- Catches oil vapour that strays upward from the top nozzle of a diffusion pump, before it reaches the user's vacuum chamber. Heights are from its seat.
- Seat: the end of a 17 mm hexagon post on the axis, with an M5 thread. The screw's head is 9.5 mm across.
- Cooling: a copper water tube of 12.7 mm lies on top. It makes a half circle of 46 mm mean radius about the axis, then two straight legs run to ports in the wall. The ports, not the post, fix it sideways.
- Nozzle hood underneath: it runs at up to 270 °C and may not be touched. Its rim is 72 mm in radius, 104 mm below the seat. Keep about 20 mm away.
- Pump wall: 270 mm radius. The gas needs at least 1,950 cm² between wall and cap.
- High vacuum; opened to air and washed in solvent at times.
- One per pump, 60 a year.

The cap has to hide the hot nozzle from the chamber, yet block little of the gas coming down past it.

I make it a cone that follows the hood at about 19 mm. It ends 114 mm below the seat, 10 mm lower than the hood's rim. Vapour leaving that rim therefore meets cold metal unless it heads more than about 20° below the horizontal. The cap's own rim is 196 mm across, which leaves π/4 × (54² − 19.6²) = 1,990 cm² for the gas.

The flat top reaches about 54 mm from the axis before its corner starts to round, so the tube's half circle lies on it all the way and can be brazed along its length. The middle hole is 6.6 mm: the M5 screw has 0.8 mm of play to each side, and the cap settles where the ports hold its tube.

Copper, 2 mm thick, carries heat from the rim up to the tube. It is spun in two stages, and nickel plated after brazing so that it does not tarnish when opened to air.

CAD program (build123d, mm):

```python
"""Cold cap, drawn upside down: its seat is on z = 0, and z runs down from there to the rim."""

from itertools import pairwise
from math import copysign
from build123d import *

SPUN_T = 2
SPUN_R = 6
COLD_CAP = [(3.3, 0), (58, 0), (96, 114)]


def section(points, t, r):
    """Bent or spun sheet: it lies to the right of the line through the points."""
    near = [Vector(p) for p in points]
    sides = [(b - a).normalized().cross(Vector(0, 0, 1)) for a, b in pairwise(near)]
    far = [p + (a + b) * t / (1 + a.dot(b)) for p, a, b in zip(near, sides[:1] + sides, sides + sides[-1:])]
    with BuildSketch() as s:
        Polygon(*far, *near[::-1], align=None)
        for p, q, (a, b) in zip(near[1:], far[1:], pairwise(sides)):
            fillet(s.vertices().sort_by_distance(p)[0], r)
            fillet(s.vertices().sort_by_distance(q)[0], r + copysign(t, a.cross(b).Z))
    return s.sketch


mandrel = COLD_CAP

with BuildPart() as p:
    with BuildSketch(Plane.XZ):
        add(section(mandrel, SPUN_T, SPUN_R))
    revolve(axis=Axis.Z)

result = p.part
```
